The upper wall of a mower's round sensor turret, through which a camera looks forward.

Datum: turret axis, z = 0 on the floor it stands on; x forward.

- Floor: a spigot 223.4 mm across and 3 mm high centres it. A gap 2.7 mm wide in the spigot, at the rear, sets its direction. The joint is glued.
- Lid: rests on top at z = 53.5. Its O-ring, 3 mm thick on a groove floor 217.5 mm across, seals against this part's bore between z = 48 and 51.5, and needs a fifth of squeeze.
- Camera: three lenses at z = 25, y = 0 and ±20, up to 14 mm across, fronts at x = 98.5.
- Window pane: flat, 79.4 x 27.4 x 1.5 mm, corners 7.7 mm, glued in.
- The body's opening round it is 231 mm wide at the foot and 230 mm at the top.
- Rain, hose, sun, knocks from branches. 100,000 a year.

The pane is flat and the wall round, so the window has to be sunk until its seat is one plane. I set this at x = 102, 3.5 mm ahead of the lenses. A ledge 3 mm wide carries the pane and its glue round an opening of 74 x 22 mm. In front of it the recess flares by 18 degrees. Seen from the middle of each lens, its edges stay out of a view that reaches up to 48 degrees up and down and 69 degrees to each side. I have no figure for the camera's angle of view; if it is wider than this, the recess must flare more.

I mould the ring in ASA for the sunlight, with one slide that forms the window. The outside tapers from 230 to 227.2 mm. The bore is narrowest at the window's height and opens both ways, so cores can leave up and down. At the O-ring it measures 222.3 mm, which leaves 2.4 mm for the 3 mm cord, a squeeze of a fifth. A lead-in at the top spares the O-ring.

A 2 mm rib inside the rear wall drops into the floor's gap and points the window at the camera.

CAD program (CadQuery, mm):

```python
"""Turret ring. Upper turret wall, with the recessed window of the camera. The floor it stands on lies at z = 214 here."""

import math
import cadquery as cq

WALL = 3
THIN = 2.4
TURRET_R = 115
TURRET_FLOOR_Z = 214
TURRET_RIM_Z = 267.5
TURRET_TOP_R = 113.6
WINDOW_SIZE = (80, 28, 8)
WINDOW_Z = 239
WINDOW_X = 102
TURRET_KEY = 2


def lean(height, degrees):
    """What a drafted face gains over its height."""
    return abs(height) * math.tan(math.radians(degrees))


def window_block(root, tip, grow, draft):
    """A drafted prism along x: the window's outline, grown by grow, lies at root, and it narrows toward tip."""
    width, height, radius = WINDOW_SIZE

    def outline(g):
        return cq.Sketch().rect(width + 2 * g, height + 2 * g).vertices().fillet(radius + g)

    end = outline(grow - math.copysign(lean(tip - root, abs(draft)), draft))
    return (
        cq.Workplane("YZ", origin=(root, 0, WINDOW_Z))
        .placeSketch(outline(grow), end.moved(cq.Location(cq.Vector(0, 0, tip - root))))
        .loft(ruled=True)
    )


def window_recess():
    return window_block(WINDOW_X, TURRET_R + 40, 0, -18).union(window_block(WINDOW_X + 1, WINDOW_X - 7, -WALL, 2))


low, high, width = TURRET_FLOOR_Z, TURRET_RIM_Z, WINDOW_SIZE[0]
mouth = TURRET_TOP_R - THIN
inside = [(mouth + 0.6, high), (mouth, high - 1), (mouth - 0.3, WINDOW_Z), (TURRET_R - WALL, low)]
ring = (
    cq.Workplane("XZ")
    .polyline([(TURRET_R - 1, low), (TURRET_R, low + 1), (TURRET_TOP_R, high), *inside])
    .close()
    .revolve(360, (0, 0, 0), (0, 1, 0))
)

back, half = WINDOW_X - THIN, width / 2 + 2


def frame_outline(inset):
    """The flared outline of the window frame seen from above, moved inward by inset on every side."""
    x0, x1 = back + inset, TURRET_R - inset
    y0, y1 = (half + (x - back) * math.tan(math.radians(18)) - inset / math.cos(math.radians(18)) for x in (x0, x1))
    return [(x0, -y0), (x1, -y1), (x1, y1), (x0, y0)]


def drafted(z):
    """One half of the frame's sides, from the middle of the window to z."""
    return (
        cq.Workplane("XY", origin=(0, 0, WINDOW_Z))
        .polyline(frame_outline(0))
        .close()
        .workplane(offset=z - WINDOW_Z)
        .polyline(frame_outline(lean(z - WINDOW_Z, 0.7)))
        .close()
        .loft(ruled=True)
    )


bore = cq.Workplane("XY", origin=(0, 0, low)).circle(TURRET_TOP_R - 1).extrude(high - low)
frame = window_block(back - 1, TURRET_R, 2, -18).intersect(drafted(low).union(drafted(high))).intersect(bore)

# key that turns the window to the camera
key_inner, key_outer = WALL + 2.2 - TURRET_R, 2 - TURRET_R
key_length, key_height = key_inner - key_outer, WINDOW_Z - low - 0.5
key_grow = 2 * lean(key_height, 0.6)
key = (
    cq.Workplane("XY", origin=((key_inner + key_outer) / 2, 0, low + 0.5))
    .rect(key_length, TURRET_KEY)
    .workplane(offset=key_height)
    .rect(key_length + key_grow, TURRET_KEY + key_grow)
    .loft(ruled=True)
)

result = ring.union(frame).union(key).cut(window_recess())
```
